Seal wanted between a robot's elbow casting and its plastic cap, against water jets. The cap comes off for service.

Datum: the elbow axis on the arm's centre plane; x right, y forward. The casting's seat is flat, 86 above the axis. The cap's rim follows an outline from y −49 to 139.5, about 103 wide near the rear, 115 at y 0, 112 at y 60 and 102 at the front, with rounded rear corners. The rim is 2.5 wide and the casting's wall under it 5. Screws with 4.5 mm steel spacers stand at (±49, −28), (±50, 44) and (±47.5, 115), each in a cap boss 10 wide, on a casting boss of the same width. The spacers hold the rim 1.3 off the seat. Water may reach the screws but not get past them. We need 1,000 a year.

The screws are light and the cap is thin plastic, so the seal must be soft. I take self-adhesive closed-cell EPDM foam, 2 thick. At the fixed gap of 1.3 it is squeezed by 35 %.

It is one closed ring, cut with a steel-rule die and stuck to the casting, so it stays put when the cap comes off. The band is about 3.7 wide, 1.2 more than the rim, so the rim still lands on foam if the ring is stuck on slightly off line.

At each screw the band swells inward and passes on the inner side. A notch 4.9 wide, open to the outside, clears the 4.5 spacer. That is only 0.2 a side, closer than foam can be cut and stuck on by eye, and foam caught under a spacer would lift the rim and let the screw work loose. So the ring is laid round six guide pins of 4.9, which are screwed into the casting's screw holes and taken out once it sticks. Water that follows a screw therefore stays outside the seal. Between notch and boss edge, 5 − 2.45 = 2.55 mm of foam is still squeezed.

CAD program (build123d, mm):

```python
"""Elbow gasket."""

import math
from bisect import bisect
from collections import namedtuple
from functools import cache
from itertools import accumulate
from build123d import *

def ring(pcd, count, first=0.0, about=(0, 0)):
    """A bolt circle: count holes from the angle first, or holes at the angles listed."""
    angles = [first + 360 * k / count for k in range(count)] if isinstance(count, int) else count
    return [(about[0] + pcd / 2 * math.cos(math.radians(a)), about[1] + pcd / 2 * math.sin(math.radians(a))) for a in angles]


def pairs(*points, about=0):
    """Each point and its mirror image in the first coordinate."""
    return [(about + way * u, v) for u, v in points for way in (-1, 1)]


AXIS = (0, 0)
DRAFT = 1.5
COVER_WALL, SEAM = 2.5, 0.5
FOAM, FOAM_GAP, FOAM_MARGIN = 2.0, 1.3, 1.2  # self-adhesive closed-cell EPDM under the covers: free, squeezed, wider than the rim by
LIMITER = {3: (3.2, 4.5), 4: (4.3, 6)}
HEAD = {2.5: 4.5, 3: 5.5, 4: 7, 5: 8.5, 6: 10, 10: 16}
HEAD_ROWS = ((-54, -46, 46, -10, 20, 34, 4, 4, 4, 2), (-51, -50, 50, -14, 28, 70, 4.5, 4.5, 5, 2), (-46, -53, 53, -17, 33, 104, 4.5, 4.5, 7, 2), (-37, -55, 55, -19, 35, 122, 4.5, 4.5, 8, 2),
             (-20, -56, 56, -21, 35, 128, 4.5, 4.5, 8, 2), (0, -57.5, 57.5, -22.5, 35, 130, 4.5, 4.5, 8, 2), (60, -56, 56, -21, 35, 128.5, 4.5, 4.5, 8, 2), (110, -55, 55, -20, 35, 127, 4.5, 4.5, 7, 2),
             (135, -54, 54, -19, 35, 119, 3.6, 3.6, 4.5, 2), (152, -53.5, 53.5, -18.5, 35, 101, 2.6, 2.6, 2.8, 2), (170, -53, 53, -18, 35, 88, 2, 2, 2, 2))
Skin = namedtuple("Skin", "rows along barrel taper", defaults=(False, 0))
ELBOW_HEAD = Skin(HEAD_ROWS, "Y")
Cover = namedtuple("Cover", "skin side seam span m screws boss", defaults=(12,))  # boss: the width of the casting's boss under each screw
FAR = 600
ELBOW_CAP = Cover(ELBOW_HEAD, "+Z", 86, (-FAR, 140), 3, tuple((place, 90, 180 * (place[0] < 0)) for place in pairs((49, -28), (50, 44), (47.5, 115))), 10)
WAY = {"+X": Vector(1, 0, 0), "-X": Vector(-1, 0, 0), "+Y": Vector(0, 1, 0), "-Y": Vector(0, -1, 0), "+Z": Vector(0, 0, 1), "-Z": Vector(0, 0, -1)}


def sign(side):
    return 1 if side[0] == "+" else -1


def spot(side, place, level):
    k = "XYZ".index(side[-1])
    return Vector(*place[:k], level, *place[k:])


def on(side, place, level, angle=0):
    """A location whose z looks to that side, and whose x lies at that angle among the two other coordinates."""
    return Plane(spot(side, place, level), spot(side, ring(2, 1, angle)[0], 0), WAY[side]).location


def cone(side, place, d, level, length, angle):
    """From d at that level toward the side, widening by the angle."""
    return Solid.make_cone(d / 2, d / 2 + length * math.tan(math.radians(angle)), length, Plane(on(side, place, level, 50)))


def outline(axis, box, level, r=0):
    u0, v0, u1, v1 = box
    face = Face(Wire.make_polygon([spot(axis, p, level) for p in ((u0, v0), (u1, v0), (u1, v1), (u0, v1))]))
    return face.fillet_2d(r, face.vertices()) if r else face


def block(axis, box, a, b, r=0):
    return Solid.extrude(outline(axis, box, a, r), spot(axis, AXIS, b - a))


def wedge(axis, box, a, b, r=0, draft=DRAFT):
    """A block with draft, which narrows from level a to level b."""
    less = abs(b - a) * math.tan(math.radians(draft))
    small = (box[0] + less, box[1] + less, box[2] - less, box[3] - less)
    return Solid.make_loft([outline(axis, box, a, r).outer_wire(), outline(axis, small, b, r and max(r - less, 0.5)).outer_wire()], True)


def quarter(p, q, count=9):
    """Points on u^p + v^q = 1 from (1, 0) to (0, 1), closer together where it turns."""
    rays = [(abs(math.cos(k * math.pi / 360)), math.sin(k * math.pi / 360)) for k in range(181)]
    fine = []
    for c, s in rays:
        r = 1 / max(c, s)
        for _ in range(8):
            r -= ((r * c) ** p + (r * s) ** q - 1) * r / (p * (r * c) ** p + q * (r * s) ** q)
        fine.append((r * c, r * s))
    turn = [math.atan2(q * v ** (q - 1), p * u ** (p - 1)) for u, v in fine]
    run = [0, *accumulate(math.dist(fine[k], fine[k + 1]) + 0.3 * abs(turn[k + 1] - turn[k]) for k in range(180))]
    points = []
    for k in range(1, count):
        i = bisect(run, s := run[-1] * k / count) - 1
        t = (s - run[i]) / (run[i + 1] - run[i])
        points.append(tuple(a + (b - a) * t for a, b in zip(fine[i], fine[i + 1])))
    return [(1, 0), *points, (0, 1)]


def section(row, along, lean=0.0, centre=None):
    """A row's closed outline. lean draws it in toward the ends of x, about the barrel's centre where there is one: draft for a pull along x."""
    s, x0, x1, low, mid, high, left, right, across, under = row
    points = []
    for x, p, v, back in ((x1, right, high, True), (x1, right, low, False), (x0, left, low, True), (x0, left, high, False)):
        arc = quarter(under, under) if under and v == low else quarter(p, across)
        for a, b in (arc[::-1] if back else arc)[:-1]:
            shrink = 1 - lean * abs(x * a)
            points.append(spot(along, (x * a, mid + (v - mid) * b * shrink), s if centre is None or s < centre else centre + (s - centre) * shrink))
    return Wire([Edge.make_spline(points, periodic=True, parameters=list(range(len(points) + 1)))])


def even(rows):
    """Rows at even steps, on curves that pass through the given ones without overshoot."""
    steps = [math.hypot(b[0] - a[0], max(abs(v - u) for u, v in zip(a[1:6], b[1:6]))) for a, b in zip(rows, rows[1:])]
    rates = [[(v - u) / h for u, v in zip(a, b)] for a, b, h in zip(rows, rows[1:], steps)]
    slopes = [rates[0], *([2 * p * q / (p + q) if p * q > 0 else 0 for p, q in zip(a, b)] for a, b in zip(rates, rates[1:])), rates[-1]]
    out, count = [], min(3 * len(rows), 36)
    for i in range(count):
        s, k = i * sum(steps) / (count - 1), 0
        while k < len(steps) - 1 and s > steps[k]:
            s, k = s - steps[k], k + 1
        t, h = s / steps[k], steps[k]
        out.append([(1 + 2 * t) * (1 - t) ** 2 * a + t * (1 - t) ** 2 * h * p + t * t * (3 - 2 * t) * b + t * t * (t - 1) * h * q for a, b, p, q in zip(rows[k], rows[k + 1], slopes[k], slopes[k + 1])])
    return out


def inset(rows, wall):
    """The rows of the room that lies a wall inside."""
    out = []
    for k, row in enumerate(rows):
        a, b = rows[max(k - 1, 0)], rows[min(k + 1, len(rows) - 1)]
        slope = {i: way * (b[i] - a[i]) / (b[0] - a[0]) for i, way in ((1, -1), (2, 1), (3, -1), (5, 1))}
        steep = max(slope.values(), key=abs)
        shift = wall * steep / math.hypot(1, steep) if abs(steep) > 0.5 else 0
        new = [row[0] + shift, *row[1:]]
        for i, way in ((1, -1), (2, 1), (3, -1), (5, 1)):
            new[i] -= way * (wall * math.hypot(1, slope[i]) - shift * slope[i])
        out.append(new)
    return out


@cache
def body(skin, wall=0.0):
    """A link's outer body or, with a wall, the room in it. A barrel end is round about x through the last row."""
    rows = inset(skin.rows, wall)
    s, x0, x1, low, mid, high, left, right, *rest = rows[-1]
    if skin.barrel:
        for angle in (15, 30, 42, 54, 64, 73, 80, 86):
            c, rise = math.cos(math.radians(angle)), math.sin(math.radians(angle))
            rows.append([s + (high - mid) * rise, x0 * c ** (2 / left), x1 * c ** (2 / right), mid + (low - mid) * c, mid, mid + (high - mid) * c, left, right, *rest])
    lean = math.tan(math.radians(skin.taper)) / (high - mid)
    *rows, last = even(rows)
    return Solid.make_loft([*(section(row, skin.along, lean, s if skin.barrel else None) for row in rows), section(last, skin.along, lean)])


def cover_box(cover, less=0.0):
    """What the cover spans, seen from its side."""
    a, b = max(cover.span[0] + less, cover.skin.rows[0][0] - 20), min(cover.span[1] - less, cover.skin.rows[-1][0] + 100)
    low, high = min(r[3] for r in cover.skin.rows) - 20, max(r[5] for r in cover.skin.rows) + 20
    if cover.side == "+Z":
        return (-80, a, 80, b)
    return (low, a, high, b) if cover.skin.along == "Z" else (a, low, b, high)


def cover_rim(cover):
    return cover.seam + sign(cover.side) * FOAM_GAP


@cache
def cover_outside(cover):
    """The cover as a solid, with the scoops for its screws."""
    way, rim, well = sign(cover.side), cover_rim(cover), HEAD[cover.m] + 1.5
    with BuildPart() as part:
        add(body(cover.skin))
        add(wedge(cover.side, cover_box(cover, SEAM), rim, rim + way * 60), mode=Mode.INTERSECT)
        scoop = wedge("Z", (-well / 2, -well / 2, 20, well / 2), 0, 50, well / 2 - 0.5, -DRAFT)
        add([cone(cover.side, place, well, way * head, 50, DRAFT) if angle is None else on(cover.side, place, way * head, angle) * scoop for place, head, angle in cover.screws], mode=Mode.SUBTRACT)
    return part.part


@cache
def cover_inside(cover, less=0.0, past=1):
    """The room in the cover, round its screw bosses; it runs so far past the rim."""
    way, wall, boss = sign(cover.side), COVER_WALL + less, HEAD[cover.m] + 4.5 + 2 * less
    start = cover_rim(cover) - way * past
    with BuildPart() as part:
        add(body(cover.skin, wall))
        add(wedge(cover.side, cover_box(cover, SEAM + wall), start, start + way * 60), mode=Mode.INTERSECT)
        lug = wedge("Z", (-boss / 2, -boss / 2, 20, boss / 2), 0, 60, boss / 2 - 0.5, -DRAFT)
        add([on(cover.side, place, start - way, 270 if angle is None else angle) * lug for place, _, angle in cover.screws], mode=Mode.SUBTRACT)
    return part.part


def rim_outline(cover, shape):
    return shape.faces().filter_by(Plane(on(cover.side, AXIS, 0))).sort_by(SortBy.AREA)[-1].outer_wire()


cover = ELBOW_CAP

notch = LIMITER[cover.m][1] + 0.4
with BuildPart() as part:
    band = Face(rim_outline(cover, cover_outside(cover)), [rim_outline(cover, cover_inside(cover, FOAM_MARGIN, 0))])
    extrude(Pos(-FOAM_GAP * WAY[cover.side]) * band, FOAM, dir=WAY[cover.side])
    slot = block("Z", (-notch / 2, -notch / 2, 20, notch / 2), -1, FOAM + 1, notch / 2 - 0.5)
    add([on(cover.side, place, cover.seam, 270 if angle is None else angle) * slot for place, _, angle in cover.screws], mode=Mode.SUBTRACT)

result = part.part
```
